Under a mower, a folded rubber gaiter keeps water out of the gap round a sliding motor. Its upper neck is pulled over a fixed plastic tube and needs something to hold it there and seal it. The place is a blind well, open only from below.

Datum: the tube's axis and the well's ceiling, depths downward.

- Collar on the tube: 84.7 mm across, down to 2.5 mm.
- Tube below it: 82 mm across.
- Rubber neck: 1.5 mm thick, from 2.5 to 9.5 mm; it wants a squeeze of about a sixth.
- Gaiter folds below the neck: 103 mm across, in the way of any tool.
- Well: 116 mm across.
- The motor's 40 mm of travel works the rubber at every change of height; the neck must stay put.
- Wet grass and washing down. 15,000 a year.

A closed ring squeezes the neck evenly all round, where a band clamp has a lock that leaves a gap and needs a tool at its side. PP-GF30 is stiff enough for it, doesn't rust, and moulds in one simple tool.

The bore follows from the squeeze. The neck's 1.5 mm has to become 1.25 mm on an 82 mm tube, so the bore is 84.5 mm. The same bore meets the 84.7 mm collar with a light press, which centres the ring against the ceiling. The rubber does the holding.

The ring is 8 mm high, with a wall of about 2.4 mm. It goes onto the loose neck first, from the neck's upper end, until it stands 2.5 mm past the rubber. Its lower inside edge leads there, so this edge opens by 0.8 mm.

The folds hide the wall from below, so it couldn't be pushed home. A flange 2.5 mm thick therefore stands out to 113 mm. A plain sleeve slipped over the 103 mm folds reaches it and drives the ring up squarely, with the neck inside it, and the well still leaves 1.5 mm round it. Soapy water on the tube lets the neck slide there and not in the ring.

The model, in CadQuery:

```python
"""Gaiter ring. Pushed over the gaiter's neck, it squeezes this by a sixth onto the guide tube, and seats on the tube's collar. Its top lies on z = 0.
Its flange stands out past the folds, for a sleeve of 104 by 113 to push on."""

import cadquery as cq

WELL_R = 58
GUIDE_D = 82
GAITER_WALL = 1
GAITER_RING_H = 8
GAITER_RING_BORE = GUIDE_D + 2.5 * GAITER_WALL


def turned(profile):
    """A half section (r, z), revolved about z."""
    return cq.Workplane("XZ").polyline(profile).close().revolve(360, (0, 0), (0, 1))


r, h, flange = GAITER_RING_BORE / 2, GAITER_RING_H, WELL_R - 1.5
collar = turned([(r + 0.06, 0), (r + 2.4, 0), (r + 2.5, 2.5 - h), (flange - 0.05, 2.5 - h), (flange, -h), (r + 0.8, -h), (r, 1.5 - h)])

result = collar
```
